Design the large gear that turns the input shaft of a robot's hollow waist reducer.

Datum: the shaft's end face, with heights measured away from the reducer. The shaft's head is 100 mm across, with six M6 threads on an 84 mm circle and a 64 mm bore. A fixed 60 mm cable sleeve passes through that bore.

The motor's pinion has 29 teeth of module 2 and stands 110 mm from the axis. Its teeth span heights 7 to 30 mm. The housing leaves a radius of 89 mm, a roof at 32 mm, and the reducer's back at −10 mm.

The gear runs in grease at up to 1,225 rpm and reverses constantly. It carries 13 N m steadily and 33 N m at peak. Play between the teeth shows at the welding torch. Quantity: 400 a year.

At 110 mm centres and module 2 the two gears share 110 teeth, so this one has 81. Its outside diameter is 166 mm, which leaves 6 mm to the housing.

The peak tooth force is only 33 / 0.081 = 410 N. Wear decides, because worn teeth add play. So the gear is 16MnCr5, hobbed and case-hardened. Tooth thickness is reduced by just 0.1 mm for backlash.

The teeth are 18 mm wide, from 9 to 27 mm, and lie wholly within the pinion's. Below them a 116 mm hub reaches 3 mm over the shaft's head. Its 100 mm pilot is ground after hardening, so the teeth run true.

Six M6 screws sit in 5 mm counterbores. Their heads rise to 28 mm, clear of the roof. The 64 mm bore continues the shaft's passage round the sleeve.

The model, in CadQuery:

```python
"""Centre gear."""

import math
import cadquery as cq


def polar(radius, degrees):
    return radius * math.cos(math.radians(degrees)), radius * math.sin(math.radians(degrees))


BREAK = 0.5  # chamfer on turned edges
GEAR_MODULE = 2
GEAR_TEETH = 81
BACKLASH = 0.1
TIP = GEAR_MODULE * (GEAR_TEETH + 2) / 2
HUB = 116 / 2
HEAD = 100 / 2
WAY = 64 / 2


def flank(module, teeth, radius, backlash):
    """Half the angle that an involute tooth fills at that radius."""
    involute = lambda angle: math.tan(angle) - angle
    pitch, pressure = module * teeth / 2, math.radians(20)
    return (math.pi * module / 2 - backlash) / (2 * pitch) + involute(pressure) - involute(math.acos(min(1, pitch * math.cos(pressure) / radius)))


def tooth_gaps(teeth):
    """The gaps of a spur gear with a tooth on +x."""
    pitch, m = GEAR_MODULE * teeth / 2, GEAR_MODULE
    at = lambda r, side: polar(r, 180 / teeth + side * (180 / teeth - math.degrees(flank(m, teeth, r, BACKLASH))))
    radii = (pitch - 0.9 * m, pitch + 0.1 * m, pitch + 1.1 * m)
    root = [polar(pitch - 1.25 * m, 180 / teeth + side * math.degrees(0.32 * m / pitch)) for side in (-1, 1)]
    right, left = [[at(r, side) for r in radii] for side in (-1, 1)]
    gap = (
        cq.Workplane("XY", origin=(0, 0, 9))
        .moveTo(*right[2])
        .threePointArc(right[1], right[0])
        .lineTo(*root[0])
        .lineTo(*root[1])
        .lineTo(*left[0])
        .threePointArc(left[1], left[2])
        .close()
        .extrude(30)
        .val()
    )
    return cq.Workplane("XY").polarArray(0, 0, 360, teeth).eachpoint(lambda loc: gap.moved(loc))


# half section (r, z), its outer edges broken
half_section = [
    (HUB - BREAK, -3), (HUB, -3 + BREAK),
    (HUB, 9),
    (TIP - BREAK, 9), (TIP, 9 + BREAK),
    (TIP, 27 - BREAK), (TIP - BREAK, 27),
    (WAY + BREAK, 27), (WAY, 27 - BREAK),
    (WAY, BREAK), (WAY + BREAK, 0),
    (HEAD, 0),
    (HEAD, -3 + BREAK), (HEAD + BREAK, -3),
]

gear = (
    cq.Workplane("XZ")
    .polyline(half_section)
    .close()
    .revolve(360, (0, 0, 0), (0, 1, 0))
)
gear = gear.cut(tooth_gaps(GEAR_TEETH))

# counterbored holes for the M6 screws
gear = (
    gear.faces(">Z")
    .workplane(origin=(0, 0, 27))
    .polarArray(84 / 2, 0, 360, 6)
    .cboreHole(6.6, 11, 5)
)

result = gear
```
